Between the wheels of a toy truck, the right side of the cab needs a cover that shows a fuel tank and boarding steps. It lies against the cab 57.85 mm from the centre plane, between a rear mudguard that slopes from X 169 at the floor to X 160 at Z 37 and then curves back, on a 38 mm radius, to X 140 at Z 62, and a round front wing of 46 mm radius about X 329, Z 32, and may stand out to 80 mm. The cab has 3.2 mm holes through its 2 mm wall at X/Z 183/29, 219/29, 234.5/47 and 268/57, and an exhaust stack hangs over this side from Z 46.6 upward. It covers X 181 to 199 at its foot and X 179.6 to 200.4 at Z 62; up to there it keeps 59.6 mm from the centre plane, and just above it reaches in to the cab. A child may pull the tank outward with 90 N at X 197, Z 30; the yearly need is 50,000.

One ABS moulding carries tank, straps, pipes, filter and ladder on a 1.6 mm plate. All of them are drafted outward, so the tool opens in a straight line. Tank, filter and the two boxes are hollow from behind with 1.6 mm walls, which avoids thick lumps that would sink.

The tank is 57.5 mm long and stands 12.6 mm out from the cab; with its straps the skirt ends 71 mm from the centre plane. The tank and its straps stop just below the stack, and the uprights above it pass on either side. The box in front of the stack starts at X 200.3, which leaves a gap of 0.3 mm between them: if it started at X 200, both would reach X 200.1 near Z 59 and touch.

Four 3 mm pegs are heat-staked inside the cab. Two of them sit behind the tank, where a child will grip. Of a 90 N pull at X 197 the nearer takes 90 × 22 / 36 = 55 N, which is 8 MPa at its neck. The other two hold the front end, one behind the second box and one behind the ladder.

CAD program (build123d, mm):

```python
"""Right skirt as fitted, with its pegs staked; make_right_skirt(staked=False) gives it as moulded."""

import math
from functools import cache
from build123d import *

WALL, TRIM_WALL = 2.0, 1.6
DRAFT = 0.6
LEAN = math.tan(math.radians(DRAFT))
PEG_D = 3.0
STEM_D = 4.0
STAKE_D = 4.8
STAKE_H = 1.2
SILL_Z = 17.0
REAR_X = 2.0
GUARD_Z = 66.0
GUARD_SIDE = [(REAR_X - 0.2, 0), (REAR_X + 0.6, GUARD_Z), (152.5, GUARD_Z, 38), (169.3, 0)]
DOOR_X, BELT_Z, ROOF_Z = 230.0, 112.0, 152.0
CAB_FOOT = (0.0, 158.0, 57.9, 57.9, 291.5, 57.7, 304.0)
CAB_BELT = (BELT_Z, 159.5, 55.8, 53.5, 290.0, 47.0, 301.0)
CAB_EAVES = (ROOF_Z, 160.0, 54.5, 47.0, 268.0, 41.0, 279.0)
WING_X, WING_Z, WING_FOOT_Z = 329.0, 32.0, 44.5
SKIRT_PEGS = [(183.0, 29.0), (219.0, 29.0), (234.5, 47.0), (268.0, 57.0)]
SKIRT_Y, SKIRT_Z = 57.85, (SILL_Z, 62.0)
TANK_X, TANK_Z, TANK_H, STRAPS_X = (168.5, 226.0), (14.0, 45.5), 11.0, (177.0, 202.5, 213.0)
LADDER_X, STEPS_Z, LADDER_H = (244.5, 278.0), (19.5, 35.0, 50.0), 7.0
GAUGE_X, FILTER_Z, FILTER_R = 234.5, 24.5, 7.5


def side(y):
    """The plane (x, z) on the right side, facing outward."""
    return Plane.XZ.offset(y)


def front(x):
    return Plane.YZ.offset(x)


def level(z):
    return Plane.XY.offset(z)


def outline(points, plane=Plane.XY, inset=0.0):
    """A face within a polygon whose corners may be rounded; inset moves all its sides inward."""
    if sum(a[0] * b[1] - a[1] * b[0] for a, b in zip(points, [*points[1:], points[0]])) < 0:
        points = points[::-1]
    corners = [Vector(*p[:2]) for p in points]
    inward = [Vector(0, 0, 1).cross((b - a).normalized()) for a, b in zip(corners, [*corners[1:], corners[0]])]
    turns = list(zip([inward[-1], *inward], inward))
    corners = [p + (m + n) / (1 + m.dot(n)) * inset for p, (m, n) in zip(corners, turns)]
    with BuildSketch() as sketch:
        Polygon(*corners, align=None)
        for p, corner, (m, n) in zip(points, corners, turns):
            if len(p) > 2:
                fillet(sketch.vertices().sort_by_distance(corner)[0], max(p[2] - math.copysign(1, m.cross(n).Z) * inset, 0.2))
    return plane * sketch.face()


def prism(points, plane, depth, draft=0.0, inset=0.0):
    """An outline drawn out from its plane; with draft it narrows on the way."""
    near = outline(points, plane, inset)
    if not draft:
        return Solid.extrude(near, plane.z_dir * depth)
    far = outline(points, plane.offset(depth), inset + abs(depth) * math.tan(math.radians(draft)))
    return Solid.make_loft([near.outer_wire(), far.outer_wire()], ruled=True)


def through(points, plane, inset=0.0, reach=400.0):
    return prism(points, plane.offset(-reach), 2 * reach, inset=inset)


def rect(u0, u1, v0, v1, r=None):
    return [(u, v, r) if r else (u, v) for u, v in ((u0, v0), (u1, v0), (u1, v1), (u0, v1))]


def block(x0, x1, y0, y1, z0, z1):
    return Solid.make_box(abs(x1 - x0), abs(y1 - y0), abs(z1 - z0), Plane((min(x0, x1), min(y0, y1), min(z0, z1))))


def rod(plane, u, v, d, length, draft=0.0):
    """A round peg or hole, d across at the plane; with draft it narrows on the way."""
    at = Plane(plane.from_local_coords((u, v)), z_dir=plane.z_dir * math.copysign(1, length))
    far = d / 2 - abs(length) * math.tan(math.radians(draft))
    return Solid.make_cone(d / 2, far, abs(length), at) if draft else Solid.make_cylinder(d / 2, abs(length), at)


def stake(plane, u, v, grip, room, staked):
    """A peg that reaches grip behind its plane. Staked, it has a head in the room there; as moulded it is plain and longer."""
    if not staked:
        return rod(plane, u, v, PEG_D, -grip - STAKE_H * (STAKE_D / (PEG_D - 2 * grip * LEAN)) ** 2, DRAFT)
    return rod(plane, u, v, PEG_D, -grip - STAKE_H / 2, DRAFT) + (rod(plane.offset(-grip - STAKE_H), u, v, STAKE_D, 2 * STAKE_H) & room)


def cab_plan(row, w):
    z, rear_x, rear_y, door_y, front_x, front_y, tip = row
    r, rake = 4 - w, 1.15 * w
    rear_x, rear_y, door_y, front_x, front_y, tip = rear_x + w, rear_y - w, door_y - w, front_x - 0.7 * rake, front_y - w, tip - rake
    edges = [Edge.make_line((rear_x, r - rear_y), (rear_x, rear_y - r)), Edge.make_three_point_arc((front_x, front_y), (tip, 0), (front_x, -front_y))]
    for s in (1, -1):
        edges.append(Edge.make_tangent_arc((rear_x, s * (rear_y - r)), (0, s), (rear_x + r, s * rear_y)))
        edges.append(Edge.make_spline([Vector(rear_x + r, s * rear_y), Vector(DOOR_X, s * door_y), Vector(front_x, s * front_y)], parameters=[0, 1, 2]))
    return level(z) * Wire([edges[0], edges[2], edges[3], edges[1], edges[5], edges[4]])


def cab_row(t):
    """The plan at a share t of the way up to the belt: upright below, rolling in toward the top."""
    lean = [0, 1.4, 1.4, 1.4, 1.4, 1.4, 3]
    signs = [1, 1, -1, -1, -1, -1, -1]
    return (BELT_Z * t, *(a + s * k * t + (b - a - s * k) * t ** 4 for a, b, k, s in list(zip(CAB_FOOT, CAB_BELT, lean, signs))[1:]))


@cache
def greenhouse_form(w):
    eaves = [b + (a - b) * w / (ROOF_Z - BELT_Z) for a, b in zip(CAB_BELT, CAB_EAVES)]
    return Solid.make_loft([cab_plan(CAB_BELT, w), cab_plan(eaves, w)], ruled=True)


@cache
def cab_form(w):
    return Solid.make_loft([cab_plan(cab_row(k / 6), w) for k in range(7)]) + greenhouse_form(w)


def cab_y(x, z):
    """Half the cab's width at a place on its side."""
    t = (z - BELT_Z) / (ROOF_Z - BELT_Z)
    row = cab_row(z / BELT_Z) if t < 0 else [a + (b - a) * t for a, b in zip(CAB_BELT, CAB_EAVES)]
    knots = [(row[1] + 4, row[2]), (DOOR_X, row[3]), (row[4], row[5])]
    return sum(y * math.prod((x - u) / (at - u) for u, _ in knots if u != at) for at, y in knots)


def side_peg(x, z, root, staked):
    """A peg through the cab's right side, on a stem that reaches out to root."""
    shoulder = cab_y(x, z) + 0.2
    return stake(side(shoulder), x, z, WALL + 0.2, cab_form(WALL + 0.02), staked) + rod(side(shoulder), x, z, STEM_D, root - shoulder, -DRAFT)


def pad(points, height, edge, w=0.0):
    """A drafted hump on the skirt, with its outer edge rounded."""
    with BuildPart() as form:
        add(prism(points, side(SKIRT_Y - w), height, 2, inset=w))
        if edge > w:
            fillet(form.faces().sort_by(Axis.Y)[0].edges(), edge - w)
    return form.solid()


def skirt_humps(w):
    x0, x1 = TANK_X
    return [pad(rect(x0, x1, *TANK_Z, 5), TANK_H + TRIM_WALL, 4, w),
            pad(rect(200.3, 216, 40, SKIRT_Z[1] - 0.5, 2.4), 7, 2, w),  # its rear edge clears the stack
            pad(rect(GAUGE_X - 7, GAUGE_X + 7, 40, SKIRT_Z[1] - 0.5, 2.4), 4.6, 0.8, w),
            pad(rect(GAUGE_X - FILTER_R, GAUGE_X + FILTER_R, FILTER_Z - FILTER_R, FILTER_Z + FILTER_R, FILTER_R - 0.1), 10, 1.2, w)]


@cache
def make_right_skirt(staked=True):
    face, (low, high) = SKIRT_Y + TRIM_WALL, SKIRT_Z
    with BuildPart() as skirt:
        add(prism([(135, high), (160, low), (282.7, low), (282.7, 44), (292, high)], side(SKIRT_Y), TRIM_WALL))
        add([through(GUARD_SIDE, side(0), inset=-0.3), rod(side(50), WING_X, WING_Z, 93, 20) & block(270, 300, -70, -50, WING_FOOT_Z - 0.3, 70)], mode=Mode.SUBTRACT)
        add(skirt_humps(0))
        # straps, pipes, gauge and rivets
        add([pad(rect(x - 1.6, x + 1.6, TANK_Z[0] - 0.9, TANK_Z[1] + 0.9), TANK_H + TRIM_WALL + 0.9, 0) & pad(rect(160, 235, TANK_Z[0] - 0.8, TANK_Z[1] + 0.8, 5.8), TANK_H + TRIM_WALL + 0.8, 4.8) for x in STRAPS_X])
        add([pad(rect(x - 1.5, x + 1.5, 44, high), h, 0.6) for x, h in zip(STRAPS_X, (5.5, 7.8, 7.8))])
        add([pad(rect(x0, x1, z - 0.8, z + 0.8), 2.6, 0.4) for x0, x1, z in ((215, 228.5, 56), (215, 228.5, 52.5), (156, 176.5, 50), (147.5, 176.5, 60.6))])
        add(pad(rect(GAUGE_X - 2, GAUGE_X + 2, 31, 44), 5.4, 0.6))
        add(rod(side(SKIRT_Y + 4), GAUGE_X, 54, 10, 1.3) - rod(side(SKIRT_Y + 4), GAUGE_X, 54, 7.6, 1.3))
        rivets = [(x, z, TANK_H + TRIM_WALL) for x in (182, 187, 192, 197, 207.8, 218.5) for z in (20, 39.5)] + [(x, 57, TRIM_WALL) for x in (158, 165, 172, 251, 261, 271)] + [(GAUGE_X, FILTER_Z, 10)]
        add([rod(side(SKIRT_Y + h - 0.2), x, z, 2, 0.8, 25) for x, z, h in rivets])
        # ladder
        for x in LADDER_X:
            add(pad(rect(x - 1.1, x + 1.1, low, high), LADDER_H + TRIM_WALL, 0) & through([(0, 0), (-70, 0), (-70, 38), (-face - 4.5, 42), (-face - 4.5, 57), (-face - 1, high + 1), (0, high + 1)], front(0)))
        for z, h in zip(STEPS_Z, (LADDER_H - 0.6, LADDER_H - 0.6, 4)):
            add(pad(rect(*LADDER_X, z - 1.1, z + 1.1), h + TRIM_WALL, 0))
            add([pad(rect(x - 0.55, x + 0.55, z + 0.5, z + 1.7), h + TRIM_WALL - 0.8, 0) for x in (LADDER_X[0] + 3.35 * k for k in range(1, 10))])
        add(skirt_humps(TRIM_WALL), mode=Mode.SUBTRACT)
        for (x, z), h in zip(SKIRT_PEGS, (TANK_H + 0.5, TANK_H + 0.5, 3.5, 0.5)):
            add(side_peg(x, z, SKIRT_Y + h, staked))
    return skirt.part


result = make_right_skirt()
```
